- The fixed foot of a six-axis robot arm; it also houses the cable sockets. Datum: the arm's upright axis on the mounting face, x ahead, z up.
- Below: a pedestal with M16 threads at (±135, ±135) and 8 mm dowels at (0, ±154).
- Above, at z = 146: a flange of 250 mm with a 200 mm spigot and sixteen M8 screws on a 234 mm circle.
- Behind, at x = -268: a plate of 210 x 148 mm centred at z = 92, with six M5 screws; cables enter through it and rise up the middle.
- Inside, behind that plate: an M6 screw for the earth lead at (-140, 62, 72). In front: an M6 plug in the drum's wall at z = 112, and two free M6 threads at y = ±14, z = 11.
- A stop with a foot of 64 x 120 mm, its underside at x = -175, z = 102, held by two M12 at y = ±48. It is pushed sideways with 10 kN, 103 mm above that underside, and with about 20 kN in a crash.
- Turning parts sweep above z = 185, out to radius 165.
- Loads: 3 kN m of tilt, 1.5 kN m of twist.
- Dust and spatter, IP54. 300 a year.

A drum, a cable box and four bolt lugs in one hollow piece call for a sand casting round one core. Cast iron is stiff and cheap, and its weight does no harm in a part that never moves.

The drum's walls are about 7 mm, over a foot rim 12 mm thick. The lugs are 22 mm thick with spot faces of 34 mm. The box is pinched in round the two rear bolts so that a socket reaches them. Its top ends at z = 180, under the sweep.

The stop stands in a well in the box's roof. Its foot fits a milled slot 120.14 mm wide, whose end walls take the sideways push, so the M12 screws take no shear. On about 46 x 6 mm of wall, 10 kN gives 36 MPa, and the crash twice that. The screws hold the stop against tipping: 10 kN at 103 mm, over the 108 mm from the foot's far edge to the pulled screw, puts 9.5 kN on that screw, and 19 kN in a crash. An M12 of class 8.8 is tightened to about 40 kN, so it holds. Both threads open into the cable room, as do the six M5 of the rear plate and the M6 of the front plug, so all these screws and the plug are set with thread sealant to keep IP54. The foot is milled first; the flange's seat and the connector face are taken from it.

The part in build123d (millimetres):

```python
"""Base."""

import math
from functools import cache
from typing import NamedTuple
from build123d import *

DRAFT = 1.5  # degrees, of the cast well round the stop
LEAD = 0.8  # lead-in of seats and spigots
WIDE_PLAY = 0.14
GASKET = 1.2
PEDESTAL_TOP_T = 23
BASE_H, BASE_R, BASE_FOOT_R, BASE_WALL, BASE_BORE = 146, 126, 148, 6, 200
BOLT_OFFSET, LUG_R, LUG_H, DOWEL_Y = 135, 28, 22, 154
BOX_REAR, BOX_HALF, BOX_H, BOX_WING = -268, 145, 180, -195
BOX_WINDOW, PANEL, PANEL_Z = (166, 112), (210, 148, 4), 92
FLANGE_D = 250
FLANGE_T = 14
STOP_1_X = -175
STOP_1_Z = 102
STOP_1_FOOT = (64, 120, 20)
WELL_ROOM, WELL_FLOOR, WELL_SLOT, EARTH_AT = 4, 8, 6, (-140, 62, 72)  # round the stop's foot, under it and beside it; the earth screw
CUT = Mode.SUBTRACT
X, Y, Z = Vector(1, 0, 0), Vector(0, 1, 0), Vector(0, 0, 1)
PITCH = {3: 0.5, 4: 0.7, 5: 0.8, 6: 1, 8: 1.25, 10: 1.5, 12: 1.75, 16: 2, 20: 2.5, 22: 1.5, 32: 1.5}
CLEAR = {3: 3.4, 4: 4.5, 5: 5.5, 6: 6.6, 8: 9, 10: 11, 12: 13.5, 16: 17.5}
SINK = {3: 6.5, 4: 8, 5: 10, 6: 11, 8: 15, 10: 18, 12: 20}


def at_x(x):
    """The plane across X at x; its sketches are in (y, z)."""
    return Plane((x, 0, 0), Y, X)


def at_y(y):
    """The plane across Y at y, facing -Y; its sketches are in (x, z)."""
    return Plane((0, y, 0), X, -Y)


def at_z(z):
    return Plane((0, 0, z), X, Z)


def polar(r, angle, centre=(0, 0)):
    return centre[0] + r * math.cos(math.radians(angle)), centre[1] + r * math.sin(math.radians(angle))


def ring(pcd, count, start=0, centre=(0, 0)):
    return [polar(pcd / 2, start + 360 * k / count, centre) for k in range(count)]


def corners(u, v, centre=(0, 0)):
    """Four points, counter-clockwise, u and v to each side of the centre."""
    return [(centre[0] + a * u, centre[1] + b * v) for a, b in ((1, 1), (-1, 1), (-1, -1), (1, -1))]


def outline(points):
    """A face through corners (u, v) or (u, v, radius)."""
    spots, edges, ends = [Vector(p[0], p[1]) for p in points], [], []
    for k, p in enumerate(spots):
        a, b = (spots[k - 1] - p).normalized(), (spots[(k + 1) % len(spots)] - p).normalized()
        r, half = points[k][2] if len(points[k]) > 2 else 0, math.radians(a.get_angle(b)) / 2
        run = r / math.tan(half) if r else 0
        ends.append((p + a * run, p + (a + b).normalized() * (r / math.sin(half) - r) if r else None, p + b * run))
    for (start, middle, end), after in zip(ends, ends[1:] + ends[:1]):
        if middle is not None:
            edges.append(Edge.make_three_point_arc(start, middle, end))
        if (after[0] - end).length > 1e-6:
            edges.append(Edge.make_line(end, after[0]))
    face = Face(Wire(edges))
    return face if face.normal_at().Z > 0 else -face


def hull(circles, grow=0):
    """The face inside a band laid counter-clockwise round circles (u, v, r); a negative r is a hollow of the outline."""
    circles, runs, edges = [(Vector(u, v), r + grow) for u, v, r in circles], [], []
    for (p, r), (q, s) in zip(circles, circles[1:] + circles[:1]):
        runs.append(math.atan2((q - p).Y, (q - p).X) - math.acos((r - s) / (q - p).length))
    way = lambda angle: Vector(math.cos(angle), math.sin(angle))
    for k, (p, r) in enumerate(circles):
        a, b, (q, s) = runs[k - 1], runs[k], circles[(k + 1) % len(circles)]
        turn = (b - a) % math.tau if r > 0 else -((a - b) % math.tau)
        edges += [Edge.make_three_point_arc(p + way(a) * r, p + way(a + turn / 2) * r, p + way(b) * r), Edge.make_line(p + way(b) * r, q + way(b) * s)]
    return Face(Wire(edges))


def oblong(u, v, r=0, centre=(0, 0)):
    return outline([(*p, r) for p in corners(u / 2, v / 2, centre)])


def half(points, origin=(0, 0, 0), axis=Z):
    """The half section (radius, height[, corner radius]) of a round piece and its axis, for revolve."""
    side = Y if abs(axis.X) > 0.5 else X
    return Plane(origin, side, side.cross(axis)) * outline(points), Axis(origin, axis)


def spun(points, origin=(0, 0, 0), axis=Z):
    face, about = half(points, origin, axis)
    return Solid.revolve(face, 360, about)


def prism(plane, face, depth):
    return Solid.extrude(plane * face, plane.z_dir * depth)


def rod(d, start, way, length):
    return Solid.make_cylinder(d / 2, length, Plane(start, z_dir=way))


def drawn(at, circles, levels):
    """A drafted body: the hull of the circles, grown by so much at each (height, growth)."""
    return Solid.make_loft([(at(h) * hull(circles, grow)).outer_wire() for h, grow in levels], True)


def draft(depth):
    """What a cast wall of this depth leans in."""
    return -depth * math.tan(math.radians(DRAFT))


def facing(origin, way):
    """The plane through a point that faces this way."""
    return Plane(origin, Y if abs(way.X) > 0.9 else X, way)


def turned(plane, place):
    return Plane(place * plane.location)


class Holes(NamedTuple):
    """A pattern of holes, into the piece from a plane. kind: "drill", "tap" or "ream"; sink: a counterbore (d, depth); passage: how far a port's drill goes on."""

    plane: Plane
    spots: list
    d: float
    depth: float
    kind: str = "drill"
    through: bool = True
    sink: tuple = None
    passage: float = 0

    @property
    def mouths(self):
        return [self.plane.from_local_coords(p) for p in self.spots]

    @property
    def drill(self):
        """Diameter and depth of the drill that goes first."""
        if self.kind == "tap":
            return round((self.d - PITCH[self.d]) * 20 + 0.01) / 20, self.passage or self.depth + (0 if self.through else 2 * PITCH[self.d])
        return (self.d - 0.2, self.depth + (0 if self.through else 0.5)) if self.kind == "ream" else (self.d, self.depth)

    def moved(self, place):
        return self._replace(plane=turned(self.plane, place))

    def bodies(self):
        (core, deep), r = self.drill, self.d / 2
        mouth = [(0, 0), (self.sink[0] / 2, 0), (self.sink[0] / 2, -self.sink[1]), (r, -self.sink[1])] if self.sink else [(0, 0), (r, 0)]
        step = [(core / 2, -self.depth), (core / 2, -deep)] if deep > self.depth else []
        one = spun([*mouth, (r, -self.depth), *step, (0, -deep - (0 if self.through else core / 2 / math.tan(math.radians(70))))])
        return [one.moved(self.plane.location * Pos(*p)) for p in self.spots]


class Bolts(NamedTuple):
    """A screwed joint. Its plane is the face of the tapped piece and faces the heads; through: that piece's thickness, if it is tapped right through."""

    plane: Plane
    spots: list
    m: float
    length: float
    grip: float
    sunk: float = 0
    through: float = 0
    kind: str = "ISO4762"
    sink_d: float = 0

    @property
    def clear(self):
        return Holes(self.plane.offset(self.grip + self.sunk), self.spots, CLEAR[self.m], self.grip + self.sunk, sink=(self.sink_d or SINK[self.m], self.sunk) if self.sunk else None)

    @property
    def taps(self):
        return Holes(self.plane, self.spots, self.m, self.through or math.ceil(self.length - self.grip + 1.5 * PITCH[self.m]), "tap", bool(self.through))

    @property
    def seats(self):
        return [self.plane.location * Pos(*p, self.grip) for p in self.spots]

    def moved(self, place):
        return self._replace(plane=turned(self.plane, place))


class Bore(NamedTuple):
    """A round cut that rises from its floor plane. core: the hole that is there before; lead: the height of the mouth of a seat, which is chamfered."""

    plane: Plane
    d: float
    depth: float
    core: float = 0
    lead: float = 0

    def bodies(self):
        r = self.d / 2
        mouth = [(r, self.lead - LEAD), (r + LEAD, self.lead), (0, self.lead)] if self.lead else [(r, self.depth), (0, self.depth)]
        return [spun([(0, 0), (r, 0), *mouth]).moved(self.plane.location)]


class Pocket(NamedTuple):
    """A milled pocket that rises from its floor plane."""

    plane: Plane
    face: Face
    depth: float

    def bodies(self):
        return [prism(self.plane, self.face, self.depth)]


def machine(*cuts):
    """Takes bores, pockets and holes from the piece that is being built."""
    for cut in cuts:
        add(cut.bodies(), mode=CUT)


CENTRE = [(0, 0)]
BASE_BOLTS = Bolts(at_z(0), corners(BOLT_OFFSET, BOLT_OFFSET), 16, 45, LUG_H, through=PEDESTAL_TOP_T)
DOWELS = [(0, DOWEL_Y), (0, -DOWEL_Y)]
LUG_T = 1
FLANGE_SCREWS = Bolts(at_z(BASE_H), ring(FLANGE_D - 16, 16, 11.25), 8, 30, FLANGE_T)
PANEL_AT = Plane((BOX_REAR, 0, PANEL_Z), -Y, -X).location
PANEL_SCREWS = Bolts(at_z(0), [*corners(PANEL[0] / 2 - 9, PANEL[1] / 2 - 9), (0, PANEL[1] / 2 - 9), (0, 9 - PANEL[1] / 2)], 5, 12, GASKET + PANEL[2], through=9)
STOP_1_AT = Pos(STOP_1_X, 0, STOP_1_Z)  # a fixed stop of axis 1
STOP_1_SCREWS = Bolts(at_z(0), [(0, way * (STOP_1_FOOT[1] / 2 - 12)) for way in (1, -1)], 12, 35, STOP_1_FOOT[2], through=16)
STOP_1_SLOT = Pocket(turned(at_z(0), STOP_1_AT), oblong(STOP_1_FOOT[0] + WELL_ROOM, STOP_1_FOOT[1] + WIDE_PLAY, 8.5), WELL_SLOT + 1)
WELL = [(*p, 10) for p in corners(STOP_1_FOOT[0] / 2 + WELL_ROOM - 10, STOP_1_FOOT[1] / 2 + WELL_ROOM - 10, (STOP_1_X, 0))]
EARTH_SCREW = Bolts(Plane(EARTH_AT, -Y, -X), CENTRE, 6, 10, LUG_T)  # behind the connector plate
EARTH_SEAT = Bore(EARTH_SCREW.plane, 24, 3)
BASE_PAD_TAPS = Holes(facing((152.5, 0, LUG_H / 2), X), [(14, 0), (-14, 0)], 6, 9, "tap", False)
BASE_PLUG = Holes(facing((BASE_R + 2.5, 0, 112), X), CENTRE, 6, 10, "tap")
BASE_DOWEL_HOLES = Holes(facing((0, 0, 0), -Z), DOWELS, 8, LUG_H + 2, "ream")
BASE_CUTS = [
    Bore(at_z(BASE_H), FLANGE_D + 6, 4, BASE_BORE - 6),
    Bore(at_z(BASE_H - 22), BASE_BORE, 22, BASE_BORE - 6, 22),
    *[Bore(facing((*p, LUG_H), Z), 34, 3) for p in BASE_BOLTS.spots],
    Pocket(turned(at_z(0), PANEL_AT), oblong(2 * BOX_HALF + 10, 2 * PANEL_Z + 4), 7),
    FLANGE_SCREWS.taps, STOP_1_SCREWS.moved(STOP_1_AT).taps, PANEL_SCREWS.moved(PANEL_AT).taps, BASE_DOWEL_HOLES, EARTH_SEAT, EARTH_SCREW.taps, BASE_BOLTS.clear, BASE_PLUG, BASE_PAD_TAPS,
]


def box_plan():
    """The connector box, with a niche round each rear bolt."""
    a, b, c = BOX_REAR + 6, BOX_HALF - 10, BOX_WING - 10
    return [(a, b, 10), (a, -b, 10), (c, -b, 10), (-140, -146, -46), (-70, -76, 15), (-70, 76, 15), (-140, 146, -46), (c, b, 10)]


@cache
def base_body():
    reach = BOLT_OFFSET * math.sqrt(2)
    lug = [(0, reach, 0.6), (LUG_H + 2, reach, 0), (36, reach - 30, -1.5), (52, reach - 58, -3), (76, reach - 82, -6)]
    foot = Solid.make_loft([(at_z(z) * hull([(r, 0, LUG_R), (64, 0, 72)], grow)).outer_wire() for z, r, grow in lug], True)
    with BuildPart() as box:
        add(drawn(at_z, box_plan(), [(0, 1.2), (BOX_H - 4, -2), (BOX_H, -5)]))
        extrude(at_y(150) * outline([(-132, BOX_H), (-122, BOX_H - 12), (-50, BASE_H - 4), (-50, BOX_H)]), 300, mode=CUT)
    with BuildPart() as base:
        revolve(*half([(0, 0), (BASE_FOOT_R, 0), (BASE_FOOT_R - 1, 14, 20), (BASE_R + 4.5, 58, 160), (BASE_R, BASE_H + 3), (0, BASE_H + 3)]))
        add([foot.rotate(Axis.Z, a) for a in (45, 135, 225, 315)])
        add(box.part)
        add([drawn(at_z, [(x, y, 13), (0.8 * x, 0.8 * y, 18)], [(0, 0.6), (LUG_H + 2, 0)]) for x, y in DOWELS])
        add(drawn(at_z, [(146, 20, 6), (120, 24, 6), (120, -24, 6), (146, -20, 6)], [(0, 0.6), (LUG_H, 0)]))
        revolve(*half([(0, BASE_H + 3), (BASE_R + 4, BASE_H + 3), (BASE_R + 5.5, BOX_H + 1), (0, BOX_H + 1)]), mode=CUT)
        add(drawn(at_z, WELL, [(STOP_1_Z + WELL_SLOT, 0), (BOX_H, -draft(BOX_H - STOP_1_Z))]), mode=CUT)
        for p in BASE_BOLTS.spots:
            revolve(*half([(0, LUG_H + 2), (22, LUG_H + 2, 3), (30, 90), (0, 90)], (*p, 0)), mode=CUT)
    return base.part


@cache
def base_room():
    w, rear = BASE_WALL, BOX_REAR + 8
    with BuildPart() as room:
        extrude(at_z(w + 1) * (hull(box_plan(), -w - 2) & oblong(-2 * rear, 400)), BOX_H - 2 * w - 2)
        revolve(*half([(0, BASE_H - 28), (BASE_R + 8, BASE_H - 28), (BASE_R + 12, BASE_H + 8), (160, BASE_H + 8), (160, BOX_H), (0, BOX_H)]), mode=CUT)
        revolve(*half([(0, 0), (BASE_FOOT_R - 12, 0), (BASE_FOOT_R - 12, 16), (BASE_R + 3 - w, 58, 60), (BASE_R + 1 - w, BASE_H - 27, 6), (BASE_BORE / 2 - 3, BASE_H - 21), (BASE_BORE / 2 - 3, BASE_H + 3), (0, BASE_H + 3)]))
        add(drawn(at_z, WELL, [(STOP_1_Z - WELL_FLOOR, w + 1), (BOX_H, w + 1 - draft(BOX_H - STOP_1_Z))]), mode=CUT)
        add([rod(30, p, -Z, STOP_1_SCREWS.through) for p in STOP_1_SCREWS.moved(STOP_1_AT).taps.mouths], mode=CUT)
        extrude(at_x(EARTH_AT[0] - 2) * hull([(*EARTH_AT[1:], 11), (EARTH_AT[1] - 10, STOP_1_Z - WELL_FLOOR, 7)]), 16, mode=CUT)
        extrude(turned(at_z(-10), PANEL_AT) * oblong(*BOX_WINDOW, 10), 20)
    return room.part


with BuildPart() as base:
    add(base_body())
    add(base_room(), mode=CUT)
    machine(STOP_1_SLOT, *BASE_CUTS)

result = base.part
```
